The head of a 52 kg bench press is a box whose two long beams are 70 mm high and stand 100 mm apart, and this part closes the box at either end and keeps the beams upright. Heights count from the beams' lower edge, on the middle line between them: at the right end the cap of an oil tank, 4 mm sheet and 80 mm wide, covers the outer face up to 36 mm, and its M8 bolt enters at 24 mm, reaches 10 mm past the cap and passes on up to 450 N from the user's push. Each end must also take the 8 mm pin of a hoist's shackle, which lifts half the weight, 260 N; the yearly need is 4,000, one pattern for both ends.

A flat plate, 100 x 70 mm, fills the space between the beams and is welded to both. It is laser-cut from 8 mm S355 and then tapped.

The thickness comes from the M8 bolt. Tapped straight through, 8 mm gives a thread as long as the bolt is thick, so nobody has to hold a nut inside the head. The hole is 24 mm up, where the tank's cap needs it.

The shackle hole is 9 mm, for the 8 mm pin, and sits 47 mm up. Its lower edge is then 6.5 mm above the cap, so the press can be lifted with the pump in place, and 18.5 mm of steel remains above it. The lifting load is slight: 260 N / (8 x 8) mm² = 4 MPa.

Both holes lie on the middle line, so one plate fits either end. On the left the tapped hole stays empty.

The part in CadQuery (millimetres):

```python
"""Head end, lying flat: y is the height above the beams' lower edge, z the thickness."""

import cadquery as cq

M8 = (8, 1.25)
FRAME_D = 100
BEAM_H = 70
END_T = 8
SLING_HOLE_D, SLING_HOLE_Z = 9, 47
END_CAP_BOLT_Z = 24

result = (
    cq.Workplane("XY")
    .rect(FRAME_D, BEAM_H)
    .extrude(END_T)
    .translate((0, BEAM_H / 2, 0))
    .cut(cq.Workplane("XY").center(0, SLING_HOLE_Z).circle(SLING_HOLE_D / 2).extrude(END_T))
    # tapped for the pump
    .cut(cq.Workplane("XY").center(0, END_CAP_BOLT_Z).circle(M8[0] / 2).extrude(END_T))
)
```
